Small classroom robots need a driven wheel that a pupil can fit with one screw. Measure along the axle from the end face of the drive shaft, outward positive. The shaft has a 21-tooth spline, 4.8 mm over the tips and 4.3 at the roots, running inward for 3.2 mm. A 2 x 7 tapping screw with a 4.6 mm washer head goes into its end and needs at least 4 mm of thread there. The gearbox face lies at -3.5, with a small cap up to -3 between 4.6 and 7.8 mm from the axis. A silicone tyre, 60 mm outside and 8 wide, stretches on; its bore is 49.4 mm with a central groove 2.4 wide and 54.9 across. The wheel carries about 1 N, 0.15 N m if it is held at stall, and 5 N sideways at the tyre. We make 20,000 a year in moulds without slides.

ABS is tough enough for pupils' hands and moulds cleanly at 20,000 a year. The mould parts in the wheel's middle plane, so the rim drafts outward from there and no slide is needed.

The socket copies the spline with 0.04 mm of play over 3 mm. Its 7.2 mm collar leaves about 1.2 mm of wall and stops 0.5 mm short of the gearbox. The hub's floor is 2.7 mm thick, so the 7 mm screw gets 4.3 mm into the shaft.

The rim is 50.5 mm outside, 2% over the tyre's bore, which gives the grip. A 56 mm ridge, 2.4 wide, sits in the tyre's groove and stops it walking off under a side push. It also hides the gate.

Five spokes join the rim to a 19 mm hub. Each is slotted into two legs of about 1.8 mm, close to the rim's 1.6 beside the ridge. The hub has two through holes and two blind ones.

The part in CadQuery (millimetres):

```python
"""Wheel. z = 0 in its middle plane, 0.5 mm outward of the drive shaft's end face; +z outward."""

import math
import cadquery as cq

WALL = 1.1
LEAD_IN = 0.3
SPLINE_D = 4.8
SPLINE_ROOT = 4.3
SPLINE_TEETH = 21
WHEEL_W = 8
RIM_D, RIM_BORE = 50.5, 47.3
RIDGE_D, RIDGE_W, RIM_DRAFT = 56, 2.4, 1
HUB_D, HUB_T, HUB_HOLE, HUB_PITCH = 19, 4.4, 3.1, 12.7
HUB_SCREW_HOLE, HUB_CORE_DEPTH = 2.4, 2.8
SOCKET_D, SOCKET_FLOOR, SOCKET_L, SPLINE_PLAY = 7.2, 0.5, 3, 0.04
SPOKES, SPOKE_ROOT, SPOKE_TIP, SPOKE_R, SPOKE_BLEND = 5, (6.1, 4.2), (5, 2.8), 0.8, 1
SPOKE_SLOT = [(11.5, 1.15, 1), (21.7, 0.85, 0.6)]  # its two ends: distance from the axis, half width, corner radius


def tan(degrees):
    return math.tan(math.radians(degrees))


def polar(radius, degrees):
    return (radius * math.cos(math.radians(degrees)), radius * math.sin(math.radians(degrees)))


def spline(play=0):
    step = 360 / SPLINE_TEETH
    corners = [(SPLINE_ROOT, -0.38), (SPLINE_D, -0.12), (SPLINE_D, 0.12), (SPLINE_ROOT, 0.38)]  # diameter, share of a pitch
    return [polar((d + play) / 2, (k + share) * step) for k in range(SPLINE_TEETH) for d, share in corners]


def spoke_slot():
    (x0, w0, r0), (x1, w1, r1) = SPOKE_SLOT
    return (
        cq.Sketch()
        .polygon([(x0, -w0), (x1, -w1), (x1, w1), (x0, w0), (x0, -w0)])
        .vertices("<X").fillet(r0)
        .reset()
        .vertices(">X").fillet(r1)
        .reset()
    )


def rim_seat():
    """The rim's outer face from one side to the other: radius, z."""
    edge, foot = RIM_D / 2, RIM_D / 2 + (WHEEL_W - RIDGE_W) / 2 * tan(RIM_DRAFT)
    half = [(edge, WHEEL_W / 2), (foot, RIDGE_W / 2), (RIDGE_D / 2, RIDGE_W / 2)]
    return half + [(r, -z) for r, z in reversed(half)]


bore, socket_mouth = RIM_BORE / 2 + WHEEL_W / 2 * tan(RIM_DRAFT), -SOCKET_FLOOR - SOCKET_L

spoke_start, spoke_end = HUB_D / 2 - WALL, (RIM_BORE + RIM_D) / 4
root = cq.Sketch().rect(*SPOKE_ROOT).vertices().fillet(SPOKE_R).reset()
tip = cq.Sketch().rect(*SPOKE_TIP).vertices().fillet(SPOKE_R).reset()
spoke = (
    cq.Workplane("YZ", origin=(spoke_start, 0, 0))
    .placeSketch(root, tip.moved(cq.Location(cq.Vector(0, 0, spoke_end - spoke_start))))
    .loft()
    .cut(cq.Workplane("XY").placeSketch(spoke_slot()).extrude(HUB_T, both=True))
)

wheel = (
    cq.Workplane("XZ")
    .polyline([(bore, WHEEL_W / 2), *rim_seat(), (bore, -WHEEL_W / 2)])
    .threePointArc((RIM_BORE / 2, 0), (bore, WHEEL_W / 2))
    .close()
    .revolve(360, (0, 0, 0), (0, 1, 0))
    .rotate((0, 0, 0), (0, 0, 1), 180 / SPOKES)
)
for k in range(SPOKES):
    wheel = wheel.union(spoke.rotate((0, 0, 0), (0, 0, 1), k * 360 / SPOKES))
wheel = (
    wheel.edges()
    .filter(lambda e: all(abs(math.hypot(p.x, p.y) - RIM_BORE / 2) < 0.05 for p in e.positions([0, 0.5, 1])))
    .fillet(SPOKE_BLEND)
)

wheel = (
    wheel.union(cq.Workplane("XY").circle(HUB_D / 2).extrude(HUB_T / 2, both=True))
    .union(cq.Workplane("XY", origin=(0, 0, socket_mouth)).circle(SOCKET_D / 2).extrude(SOCKET_L))
    .cut(cq.Solid.makeCone(SPLINE_D / 2 + LEAD_IN / 3, SPLINE_ROOT / 2, LEAD_IN, cq.Vector(0, 0, socket_mouth)))
    .cut(cq.Workplane("XY", origin=(0, 0, socket_mouth)).polyline(spline(SPLINE_PLAY)).close().extrude(SOCKET_L))
    .cut(cq.Workplane("XY").circle(HUB_SCREW_HOLE / 2).extrude(WHEEL_W, both=True))
    .cut(
        cq.Workplane("XY")
        .pushPoints([(0, -HUB_PITCH / 2), (0, HUB_PITCH / 2)])
        .circle(HUB_HOLE / 2)
        .extrude(WHEEL_W, both=True)
    )
    .cut(
        cq.Workplane("XY", origin=(0, 0, -HUB_T / 2))  # cored from the inner face
        .pushPoints([(-HUB_PITCH / 2, 0), (HUB_PITCH / 2, 0)])
        .circle(HUB_HOLE / 2)
        .extrude(HUB_CORE_DEPTH)
    )
)

result = wheel
```
